The motor box of a pool cleaner is closed from below by a flat stainless plate with twelve screws, and the joint between them must stay tight at 3 m depth for years, and again after a repair. The seal lies in a groove in the box's rim, 3.3 mm wide at its mouth, slightly narrower at its floor, where the corners are rounded by 0.6 mm, and 2 mm deep; the groove's centre line is a rectangle of 215.4 × 75.4 mm with corners of 9.7 mm radius. Plate and rim meet face to face when screwed down. We need 20,000 a year.

A reusable seal with no joint in it means a closed ring, compression moulded in NBR to the groove's own outline. A cord cut to length would have a butt joint, the likeliest place to leak.

The section is 2 mm wide and 2.5 mm high. The plate closes on the rim and squeezes it to the groove's 2 mm depth, by a fifth, whatever the screws' torque.

Rubber does not compress, it only moves aside. The section has 5 mm² and the groove about 6.2 mm², so it fills about four fifths and can bulge without lifting the plate. The mould parts at half height, which puts the flash on the flanks and leaves both sealing faces clean. At depth the water presses the plate harder on to the rim, which helps to keep the joint shut; the seal's squeeze stays the same.

CAD program (FreeCAD, mm):

```python
"""Gasket. Drawn at its free height; the lid squeezes it by a fifth."""

import FreeCAD as App
import Part
from FreeCAD import Vector

BOX_X = (-124, 92)
BOX_Y = 38
BOX_R = 10
GASKET_IN = 0.3
GASKET_W = 2
GASKET_H = 2.5


def box_slab(grow, z):
    """The housing's outline, grown, from one height to another."""
    length = BOX_X[1] - BOX_X[0] + 2 * grow
    width = 2 * (BOX_Y + grow)
    height = z[1] - z[0]
    slab = Part.makeBox(length, width, height, Vector(BOX_X[0] - grow, -BOX_Y - grow, z[0]))
    corners = [e for e in slab.Edges if e.BoundBox.ZLength > height / 2]
    return slab.makeFillet(BOX_R + grow, corners)


def box_ring(middle, width, z):
    return box_slab(middle + width / 2, z).cut(box_slab(middle - width / 2, z))


gasket = box_ring(-GASKET_IN, GASKET_W, (0, GASKET_H))

result = gasket
Part.show(result)
```
